- One of four equal feet under an upright oil tank; 2,400 a year for 600 machines.
- Datum: the tank's axis, at the steel deck it stands on.
- The tank is Ø420, a pressure vessel with a 4 mm wall and a safety valve set at 11 bar. Its wall is straight from 190 upward, with a weld seam all round at 215. Below 190 it curves in to its lowest point at 83, and a drain pipe and valve run out underneath to the front.
- The deck has M12 threads at a radius of 250, at 35°, 145°, 215° and 325° from the right.
- The tank is lowered in from above by hoist, and fitters then reach the bolts from above.
- Full, it weighs about 138 kg, an estimate still to be checked. If the deck is not quite flat, two feet may carry it all: 138 × 9.81 / 2 = 680 N each.

An L of folded plate is enough: a tall leg against the tank, a short one on the deck. The space under the tank stays free for the drain.

The upright leg is 295 high. It lies along the straight wall for 105 mm and ends 80 above the seam, which leaves room for 60 mm of weld down each edge, from 235 up. With 680 N at the bolt, two such welds with a throat of 3 see only 680 × 37.5 / (2 × 3 × 60²/6) = 7 MPa. The plate is flat and 60 wide, so its edges stand only 2 off the round wall, a gap that a weld fills.

The leg crosses the seam, whose bead stands a millimetre or two proud and would hold it off the wall. So the tank's designer is asked to have the seam ground flush with the wall over 80 mm of its length at each foot, 10 more than the leg on either side, and inspected before the leg hides it. The foot's own welds stop at 235, 20 above the seam, and none runs over it.

The bolt hole is 35 out from the leg and clear of the tank's round wall, so a socket comes straight down on it. At the rear left the tank's inlet pipe overhangs the hole's edge, but 635 above the deck, so a socket on a 250 extension goes in below it.

If a foot rested at its bolt alone, the leg would bend with 680 N × 37.5 / (60 × 5²/6) = 102 MPa. S235 in 5 mm takes that at less than half its yield. It is laser cut, folded once, welded on and coated with the tank.

The model, in CadQuery:

```python
"""Tank foot."""

import cadquery as cq

CLEAR = {3: 3.4, 4: 4.5, 5: 5.5, 6: 6.6, 8: 9, 10: 11, 12: 13.5, 16: 17.5}
TANK_R = 210
SEAM_Z = 215  # the tank's seam must be ground flush under the leg, which is welded only from 235 up
TANK_BOLT_R = 250
TANK_FOOT_T = 5

foot = (
    cq.Workplane("XZ")
    .polyline([
        (TANK_BOLT_R + 22, 0),
        (TANK_R, 0),
        (TANK_R, SEAM_Z + 80),
        (TANK_R + TANK_FOOT_T, SEAM_Z + 80),
        (TANK_R + TANK_FOOT_T, TANK_FOOT_T),
        (TANK_BOLT_R + 22, TANK_FOOT_T),
    ])
    .close()
    .extrude(30, both=True)
    .edges(cq.selectors.NearestToPointSelector((TANK_R + TANK_FOOT_T, 0, TANK_FOOT_T)))
    .fillet(8)
    .edges(cq.selectors.NearestToPointSelector((TANK_R, 0, 0)))
    .fillet(8 + TANK_FOOT_T)
    .faces("<Z")
    .workplane(origin=(TANK_BOLT_R, 0, 0))
    .hole(CLEAR[12])
)

result = foot
```
